- Job: seals the snap-on plastic cover of a wiper motor's gear case against spray.
- The case's rim follows a closed outline. Corners in mm, with radii in brackets: (-36.5, -64) [5], (-3, -58) [6], (4, -50.5) [6], (32, -43.5) [5], (32, -33) [6], (57, -19.5) [5], (25, 36.5) [36], (-36.5, 36.5) [36].
- The rim is a flat land about 2.6 mm wide, just inside that outline.
- The cover's ledge faces it across a 2 mm gap. It runs from the outline to 3.3 mm inside it.
- Only the cover's plastic clips press the two together, so the seal must yield easily.
- Moving gears and wires lie inside the ledge.
- -40 to 80 °C, splashed but never under water.
- One per motor, 200,000 a year.

Plastic clips can't squeeze solid rubber all round a long rim, so the seal is closed-cell foam. It gives way under a light force, and its closed cells don't soak up water.

The sheet is 3 mm thick and is pressed to 2 mm in the gap. A third of squeeze leaves something in hand for a rim or a cover that isn't quite flat.

The ring is 3 mm wide. Its outer edge runs 0.1 mm inside the case's outline, which leaves about 0.1 mm to the cover's wall, so it drops in without folding. Its inner edge is 3.1 mm in. That covers the whole land of the rim and stays on the ledge, clear of gears and wires.

With one thickness and no holes, it can be cut from sheet on a steel-rule die. That tool is cheap, and no mould is needed. How well the foam recovers after years of heat is to be tested.

The model, in CadQuery:

```python
"""Gasket."""

import cadquery as cq

CASE_R = 36.5
END_X = 32
CASE_PLAN = [(-CASE_R, -64, 5), (-3, -58, 6), (4, -50.5, 6), (END_X, -43.5, 5), (END_X, -33, 6),
             (57, -19.5, 5), (25, CASE_R, 36), (-CASE_R, CASE_R, 36)]
GASKET_T = 3
GASKET_W = 3


def outline(corners, grow=0):
    """The outline through corners (x, y, radius), grown all round."""
    wire = cq.Wire.makePolygon([cq.Vector(x, y, 0) for x, y, _ in corners], close=True)
    for x, y, radius in corners:
        corner = min(wire.Vertices(), key=lambda v: (v.Center() - cq.Vector(x, y, 0)).Length)
        wire = wire.fillet2D(radius, [corner])
    return cq.Workplane("XY").add(wire).toPending().offset2D(grow)


outside = outline(CASE_PLAN, -0.1).extrude(GASKET_T)
inside = outline(CASE_PLAN, -0.1 - GASKET_W).extrude(GASKET_T)

result = outside.cut(inside)
```
